This plate closes the top of the left leg of a driverless ladle truck and carries compression when the front wheel pushes up. Datum: the truck's back (x = 0), its middle plane (y = 0) and the floor (z = 0).

- Deck edge at y = 430; side plate's inner face at y = 842.
- Rear wall's inner face at x = 4; nose plate's at x = 2,496. Between rear and side the skin is bevelled, its inner face running from (4, 748) to (98, 842).
- Leg wall and bulkhead end at z = 410 and support the plate. The leg's floor lies at z = 85 to 93.
- Clamp arms pass over at z = 446.
- Six cables, two of them 14 mm thick, go down at (605, 760) through a grommet for an 80 mm hole.
- Bending in the leg: 12 kN m at x = 1,165.
- Foundry heat and sand; 20 a year.

The plate is the upper flange of a welded box, so I make it in one piece over the leg's full length: 2,492 × 412 mm, laser-cut from S355 and painted with the frame.

At 10 mm its top lies at 420, which leaves 26 mm under the arms. The flanges' middles are then 326 mm apart, so 12 kN m puts 37 kN into the plate. Over 412 × 10 mm that is 9 MPa. Strength would allow less; the thickness gives the welds and the cabinet a stiff base.

The rear outer corner is cut off at 45 degrees, about 1 mm inside the bevelled skin, so that the rear wall fits round it without trimming. The only opening is the 80 mm cable hole. It lies behind the section with the greatest moment.

The model, in FreeCAD:

```python
"""Leg top left. X and Y count from the truck's datum; z = 0 is the plate's underside, 410 above the floor."""

import FreeCAD as App
import Part
from FreeCAD import Vector

LEFT = 1
LENGTH, HALF_WIDTH, HALF_GAP = 2500, 850, 430
SIDE_T = 8
DECK_T = 10
SKIN_T = 4
SIDE_IN = HALF_WIDTH - SIDE_T
REAR_CORNER = 100
LEG_WAY = (605, 760)
DECK_WAY_D = 80

side = LEFT

corner = HALF_WIDTH - REAR_CORNER - 3
points = [Vector(x, side * y, 0) for x, y in (
    (SKIN_T, HALF_GAP),
    (LENGTH - SKIN_T, HALF_GAP),
    (LENGTH - SKIN_T, SIDE_IN),
    (SKIN_T + SIDE_IN - corner, SIDE_IN),
    (SKIN_T, corner),
)]
top = Part.Face(Part.makePolygon(points + points[:1])).extrude(Vector(0, 0, DECK_T))
top = top.cut(Part.makeCylinder(DECK_WAY_D / 2, DECK_T, Vector(LEG_WAY[0], side * LEG_WAY[1], 0)))  # cable way

result = top
Part.show(result)
```
